Closing a micro servo's gear train and fixing it to the car is this cover's job. The mount has a 23.3x12.5 mm opening and 2 mm screws 28 mm apart; x runs from their midpoint, z up from the mounting face. At x=5.4 turn a 9.9 mm wheel up to z=3.0 and a 9.6 mm gear up to z=7.6, whose 1.2 mm pin, 3.3 mm out and reaching z=9.3, must stop 94° either side of +x under 45 N. A bush there, 5.84 mm over its 0.6 mm foot and 5.4 mm above, fills z=9.6 to 10.6 and carries 67 N. At x=-0.6 are a 9.9 mm wheel up to z=4.7, a 3.5 mm pinion up to z=7.6 and a fixed 1.2 mm pin up to z=9.6 (22 N). The case's 20.7x9.9 mm register rises 0.5 mm inside; 1.2 mm screws at (±10, ±4.6) reach z=4.3. We build 100,000 yearly.

Stops, two bearing seats and mounting tabs in one piece call for a moulding; PA6-GF30 is stiff enough for the seats. The tool parts at the tabs' underside, and the walls have 0.6° of draft.

The body is 12 mm wide. Round pockets of 10.4 mm clear the 9.9 mm wheels and leave 0.8 mm of wall there. Above, an 11.6 mm turret covers the output gear, and a 5.7 mm lobe covers the pinion and holds the pin's upper end.

The bush enters from inside, against a ledge about 0.2 mm wide, so a pull on the output cannot draw it out. Two lugs hang from the turret's roof with round seats for the stop pin: 45 N on about 1.2 mm² is 37 MPa. The screws form their own thread in 1 mm pilots, 4.9 mm deep. The tabs are 1.8 mm thick, with 2.1 mm holes slotted outward.

CAD program (CadQuery, mm):

```python
"""Top cover."""

import math
import cadquery as cq

case_length = 22.8
case_width = 12
corner_r = 0.6
wall = 1
draft = 0.6
tab_span = 32.4
tab_thick = 1.8
tab_hole_pitch = 28  # the mount of the 9 g servo class
tab_hole_d = 2.1  # clears the 2 mm mounting screws
tab_slot = 1
shoulder_z = 6.6
shoulder_r = 0.7
turret_z = 10.6
turret_d = 11.6
lobe_d = 5.7
lobe_blend_r = 1.5
mark_d = 2.2
mark_depth = 0.15
shoulder_mark_x = -7.2
deck_top = 0.5
pad_height = 0.2  # thrust pad under gear A
recess_depth = 0.3
room_r = 0.3
turret_edge_r = 0.2
lead_in = 0.3
post_r = 1.5
screw_x = 10
screw_y = 4.6
pilot_d = 1
pilot_depth = 4.9
gear_room_d = 10.4
turret_room_d = 10
lobe_room_d = 3.9
stage_4 = (9, 31)
module = 0.3
output_x = 5.4
pin_x = output_x - module * sum(stage_4) / 2
pin_d = 1.2
pin_length = 12
pin_z = -2.4
running_play = 0.02  # of the gears' reamed bores on the ground pin and shaft
pin_bore = pin_d + running_play
shaft_bore = 1.35  # in gear B
shaft_collar = (2.5, 0.5)  # diameter and thickness; it takes a push on the spline to the deck
edge_break = 0.1
gear_a = (2, 1, 0.8, 1.5, pin_bore)
gear_b = (2, 2.3, 1, 1.8, shaft_bore)
gear_c = (2.2, 1.5, 1.3, 2.9, pin_bore)
gear_a_z = deck_top + pad_height
recess_z = deck_top - recess_depth
gear_b_z = recess_z + shaft_collar[1]
gear_c_z = gear_a_z + gear_a[1] + gear_a[3]
washer_z = gear_b_z + gear_b[1] + gear_b[3]
washer_thick = 0.2
end_float = 0.2
gear_b_float = 0.1  # between the shaft's collar and the output gear
output_z = washer_z + washer_thick + gear_b_float
output_face = 2.5
bush_d = 5.8
bush_z = turret_z - wall
bush_length = turret_z - bush_z
bush_foot = 0.6
turret_hole_d = 5.45
stop_pin_d = 1.2  # as fitted; the spring pin is 1.3 when free
stop_pin_r = 3.3
stop_gap = end_float + 0.1  # over the pin and under the lugs, so that the collar takes a pull on the spline
stop_lug_z = output_z + output_face + stop_gap
stop_lug_width = 1.5  # behind the pin
travel = 90  # the most that a pulse commands, each way from the centre
stop_angle = travel + 4
lean = math.tan(math.radians(draft))
screw_places = [(sx * screw_x, sy * screw_y) for sx in (-1, 1) for sy in (-1, 1)]
room_length = case_length - 2 * wall
room_width = case_width - 2 * wall
ceiling, roof = shoulder_z - wall, turret_z - wall
pinion_top = gear_c_z + gear_c[1] + gear_c[3] + end_float


def cone(place, bottom_r, top_r, height):
    """An upright cone with the centre of its bottom at place."""
    return cq.Workplane(obj=cq.Solid.makeCone(bottom_r, top_r, height, cq.Vector(*place)))


def drafted(x, z, d, height):
    """A round boss or room that narrows upwards by the draft."""
    return cone((x, 0, z), d / 2, d / 2 - lean * height, height)


def turret(foot):
    """The turret over the output gear, blended into the lobe over the middle pin."""
    height = turret_z - foot
    return (
        drafted(output_x, foot, turret_d, height)
        .union(drafted(pin_x, foot, lobe_d, height))
        .edges("%BSPLINE")
        .fillet(lobe_blend_r)
    )


def top_cover_outside():
    tabs = (
        cq.Workplane()
        .sketch()
        .rect(tab_span, case_width)
        .vertices()
        .fillet(corner_r)
        .finalize()
        .extrude(tab_thick, taper=draft)
    )
    cover = (
        cq.Workplane()
        .rect(case_length, case_width)
        .extrude(shoulder_z, taper=draft)
        .faces(">Z")
        .edges("|Y")
        .fillet(shoulder_r)
        .union(tabs)
        .union(turret(shoulder_z - wall))
        .faces(">Z")
        .edges()
        .fillet(turret_edge_r)
    )
    for x, z in ((pin_x, turret_z), (shoulder_mark_x, shoulder_z)):
        cover = cover.cut(cone((x, 0, z - mark_depth), mark_d / 2 - mark_depth, mark_d / 2, mark_depth))
    # slotted mounting holes
    holes = cq.Workplane().rarray(tab_hole_pitch, 1, 2, 1).circle(tab_hole_d / 2).extrude(tab_thick)
    slots = (
        cq.Workplane()
        .rarray(tab_span, 1, 2, 1)
        .rect(tab_span - tab_hole_pitch, tab_slot)
        .extrude(tab_thick)
    )
    return cover.cut(holes).cut(slots)


def shell_room():
    """The inside of the shell, narrowing from its open end, with its four screw posts."""
    room = (
        cq.Workplane()
        .rect(room_length, room_width)
        .extrude(ceiling, taper=draft)
        .edges("not <Z")
        .fillet(room_r)
    )
    for x, y in screw_places:
        room = room.cut(cone((x, y, 0), post_r, post_r + lean * ceiling, ceiling))
    return room


def stop_lugs():
    """The two lugs in the turret, each with a round seat for the stop pin."""
    height = roof - stop_lug_z
    pin = cq.Workplane(origin=(stop_pin_r, 0, stop_lug_z)).circle(stop_pin_d / 2).extrude(height)
    lug = (
        cq.Workplane(origin=(stop_pin_r, stop_pin_d / 8, stop_lug_z))
        .box(
            turret_d - 2 * stop_pin_r,
            stop_lug_width + 3 * stop_pin_d / 8,
            height,
            centered=(True, False, False),
        )
        .cut(pin)
        .rotate((0, 0, 0), (0, 0, 1), stop_angle)
    )
    bush = cq.Workplane(origin=(0, 0, stop_lug_z)).circle((bush_d + edge_break) / 2).extrude(height)
    return lug.union(lug.mirror("XZ")).cut(bush)  # lets the bush pass


room = (
    shell_room()
    .union(drafted(output_x, 0, gear_room_d, ceiling))
    .union(drafted(pin_x, 0, gear_room_d, ceiling))
    .union(drafted(output_x, ceiling, turret_room_d, roof - ceiling))
    .faces(">Z")
    .edges()
    .fillet(room_r)
    .cut(stop_lugs().translate((output_x, 0, 0)))
    .union(drafted(pin_x, ceiling, lobe_room_d, pinion_top - ceiling))
)

bush_seat = cq.Workplane(origin=(output_x, 0, bush_z)).circle(bush_d / 2).extrude(bush_foot)
turret_hole = cq.Workplane(origin=(output_x, 0, bush_z)).circle(turret_hole_d / 2).extrude(bush_length)
# upper seat of the middle pin, a push fit
pin_seat = (
    cq.Workplane(origin=(pin_x, 0, pinion_top))
    .circle(pin_d / 2)
    .extrude(pin_z + pin_length + end_float - pinion_top)
)
pin_lead_in = cone((pin_x, 0, pinion_top), pin_d / 2 + lead_in, pin_d / 2, lead_in)
pilots = cq.Workplane().pushPoints(screw_places).circle(pilot_d / 2).extrude(pilot_depth)

result = (
    top_cover_outside()
    .cut(room)
    .cut(bush_seat)
    .cut(turret_hole)
    .cut(pin_seat)
    .cut(pin_lead_in)
    .cut(pilots)
)
```
